- Turns the upward push of a clamp screw into a level push on a brake shoe, in the housing of a rotary table. It must let go by itself when the screw is eased.
- Datum: where the wedge's upright axis crosses the shoe's level axis.
- Bore: 14 mm, upright, closed 11 mm above the datum.
- Screw: M16 with a 12 mm flat tip, pushing upwards from 42 mm below.
- Bronze shoe: 13.8 mm across, on the inner side. Its 30° ramp crosses the shoe's axis 3 mm from the datum.
- Backing: on the outer side, the flat tip of a fixed M16 plug, 12 mm across, stands 5 mm from the datum.
- Force: 22 kN on the shoe, from a screw that gives 21 kN.
- Greased at assembly, friction about 0.12; shoe stroke under 1 mm.
- Wanted: 30 a year.

The push has to turn a corner without losing force. With a friction angle of 6.8° at the ramp, the plug and the shoe's bore, a 30° ramp passes on 1 / tan(30° + 2 × 6.8°) = 1.05 times the screw's force. As 30° is well above 13.6°, the wedge slides back when the screw is eased.

It is a 13.8 mm pin, 50 mm long, turned from 42CrMo4, with the ramp and a flat milled on. The screw's 12 mm tip loads its lower end with 21,000 / 113 = 186 MPa. Steel against the shoe's bronze slides without seizing.

The flat lies 5 mm from the axis, against the plug. It takes the ramp's whole level push, 21,000 / (tan 36.8° + tan 6.8°) = 24,200 N, of which friction in the shoe's bore then takes a part. The plug's 12 mm tip meets the 9.5 mm wide flat on 101 mm², so the pressure is 24,200 / 101 = 240 MPa. The flat also keeps the pin from turning, so the ramp always faces the shoe. It is 20 mm long, so the plug's tip stays on it as the wedge rises.

The pin ends 3 mm below the closed end of the bore. That rise moves the shoe 3 × tan 30° = 1.7 mm, more than its stroke.

The model, in CadQuery:

```python
"""Clamp wedge. The origin is on its axis at the lower end, 42 mm below the datum; +Z points up and +X outwards, to the plug."""

import cadquery as cq

BAND_D = 358
CLAMP_Z = 42
SHOE_D = 14
WEDGE_R = 221
WEDGE_L = 50
WEDGE_ANGLE = 30
RAMP_L = 39
WEDGE_FLAT, WEDGE_FLAT_L = 5, 20  # from its axis; it slides on the plug's tip, which backs it and keeps it from turning
WEDGE_RAMP = cq.Location((BAND_D / 2 + RAMP_L - WEDGE_R, 0, CLAMP_Z), (0, 1, 0), WEDGE_ANGLE - 90)

wedge = cq.Workplane("XY").circle((SHOE_D - 0.2) / 2).extrude(WEDGE_L).faces("<Z or >Z").edges().chamfer(0.5)

flat = cq.Workplane("XY", origin=(WEDGE_FLAT, 0, WEDGE_L - WEDGE_FLAT_L)).box(
    SHOE_D, SHOE_D, WEDGE_FLAT_L, centered=(False, True, False)
)
ramp = cq.Workplane(cq.Plane(WEDGE_RAMP)).rect(2 * WEDGE_L, 2 * SHOE_D).extrude(WEDGE_L)

result = wedge.cut(flat).cut(ramp)
```
